The host machine's two oil hoses end on this piece, and two steel pipes carry the oil on into the gripper. It sits on the inner side of a hollow arm.

Datum: y outward from the product's centreline, z up from its middle plane. The arm's lower plate is 6 mm thick, its upper face at z = −50 and its inner edge at y = 225. The pipes arrive from the front at y = 189, z = −46 and −16. The hoses leave rearward on the same axes. Both use G 1/4 studs 11 mm long with seal rings, and 19 mm hexagons that a spanner must reach.

A tool bracket passes at y = 171. On the arm's side a swinging cylinder carries a pipe that comes in to y = 214, its underside at z = −34. Pressure is 210 bar, tested at 315. Hirers tug on the hoses. 400 a year.

Pipe and hose share an axis, so two straight threaded holes do the whole job without cross drillings. Thickness follows from the studs: two of 11 mm need 22 mm, and 25 mm plate less two 0.5 mm seats gives 24 mm.

The profile is laser cut from S355, which welds well to the arm, and then tapped. The upright is 24 mm wide, just enough for the 23 mm seal seats. It stands from y = 177 to 201, 6 mm clear of the tool bracket. The wall beside each thread is 5.4 mm, so at 315 bar the mean hoop stress is only about 40 MPa.

A low foot reaches outward and lies 12 mm over the plate's edge for the weld. Its top slopes down, so the cylinder's pipe swings over it with more than 5 mm to spare.

The part in build123d (millimetres):

```python
"""Supply block."""

import math
from build123d import *

ARM_Z, PLATE_T = 56, 6
INSIDE_Z = ARM_Z - PLATE_T
PORT_D = 13.16
BLOCK_T, PORT_SEAT_D, PORT_SEAT_DEPTH = 25, 23, 0.5
SUPPLY_Y = 189
SUPPLY_Z = {"close": -46, "open": -16}
SUPPLY_BLOCK = [(177, -58, 3), (203, -58, 3), (211, -INSIDE_Z, 6), (237, -INSIDE_Z, 0), (237, -44, 0), (201, -36, 6), (201, -4, 10), (177, -4, 10)]  # y, z


def outline(corners, plane=Plane.XY):
    """A polygon whose corners (u, v, radius) are rounded."""
    wire = Wire.make_polygon([c[:2] for c in corners])
    face = Face(wire)
    for u, v, *radius in corners:
        if radius and radius[0]:
            face = face.fillet_2d(radius[0], [face.vertices().sort_by_distance((u, v, 0))[0]])
    return plane * (face if face.normal_at().Z > 0 else -face)


def section(points):
    """Half the section of a turned piece, as (diameter, z, corner radius)."""
    return outline([(d / 2, *rest) for d, *rest in points], Plane.XZ)


def drilled(d, depth, mouth, way, point=140):
    """The room that a drill leaves, with its point."""
    cone = d / 2 / math.tan(math.radians(point / 2))
    room = Solid.revolve(section([(0, 0), (d, 0), (d, depth), (0, depth + (cone if point < 180 else 0))]), 360, Axis.Z)
    return Plane(origin=mouth, z_dir=way) * room


SUPPLY_PORTS = [(SUPPLY_Y, z) for z in SUPPLY_Z.values()]
plan = outline(SUPPLY_BLOCK)
ports = SUPPLY_PORTS

with BuildPart() as block:
    extrude(plan, BLOCK_T)
    with Locations(ports):
        Hole(PORT_D / 2)
    for at in ports:
        for z, way in ((0, 1), (BLOCK_T, -1)):
            add(drilled(PORT_SEAT_D, PORT_SEAT_DEPTH, (*at, z), (0, 0, way), 180), mode=Mode.SUBTRACT)

result = block.part
```
